Cartons and film-wrapped packs are picked up by suction cups, each sealed against the load by this part. Datum: the lower face of the cup's bellows, z = 0, z up.

- It is held in the groove of a plastic ring: floor 18.4 mm across, from z -1.2 to 0. The groove's sides are 22.4 mm across above and 24.5 mm below.
- The bellows' foot, 30.5 mm across, rests on it at z 0.
- The plastic ring ends at z -2.7; the seal must meet the load before that.
- Neighbouring cups are 48 mm away, centre to centre.
- The cup pulls up to 19 N at -30 kPa, on surfaces that are rough or slightly tilted.
- Hub staff change it without tools.
- Each gripper takes 23, so 13,800 a year plus spares.

To follow rough board the edge must be softer than a bellows can be, so I take silicone of 40 Shore A. It also stretches over the plastic ring by hand.

The inner part is a flat ring 1.5 mm thick. In the 1.2 mm groove it is squeezed 20%, which seals it, and its 18 mm bore is stretched by 0.4 mm on the groove's floor.

From the bellows' 30.5 mm the skirt flares to 39 mm, which leaves 9 mm to the next cup. It thins from 1.5 mm to about 0.85 mm, so that the edge bends first. The edge is 0.6 mm wide and lies at z -4.5, 1.8 mm below the plastic ring, so it touches the load first.

A two-plate compression mould suits this open shape. Its parting lies above the sealing edge, which keeps flash off it.

CAD program (CadQuery, mm):

```python
"""Lip. Here z = 0 is the sealing edge, so the brief's datum lies at z = 4.5."""

import cadquery as cq

LIP_D = 39
LIP_H = 4.5
LIP_T = 1.5
LIP_EDGE = 0.6
LIP_BORE = 18  # the retainer's groove is so deep that the lip stays in it when a load is torn off
COLLAR_D = 30.5


def outline(corners):
    """A face from corners (u, v) or (u, v, radius)."""
    points = [c[:2] for c in corners]
    sketch = cq.Sketch().polygon(points + points[:1])
    for u, v, radius in (c for c in corners if len(c) > 2):
        sketch.reset().vertices(cq.selectors.NearestToPointSelector((u, v, 0))).fillet(radius)
    return sketch.reset()


LIP_TOP = [(LIP_D / 2, 0), (LIP_D / 2, LIP_EDGE, 0.5), (COLLAR_D / 2, LIP_H, 1), (LIP_BORE / 2, LIP_H)]
LIP_UNDER = [(LIP_BORE / 2, LIP_H - LIP_T), (COLLAR_D / 2 - LIP_EDGE, LIP_H - LIP_T, 1), (LIP_D / 2 - LIP_EDGE, 0)]

lip = (
    cq.Workplane("XZ")
    .placeSketch(outline(LIP_TOP + LIP_UNDER))
    .revolve(360, (0, 0, 0), (0, 1, 0))
)

result = lip
```
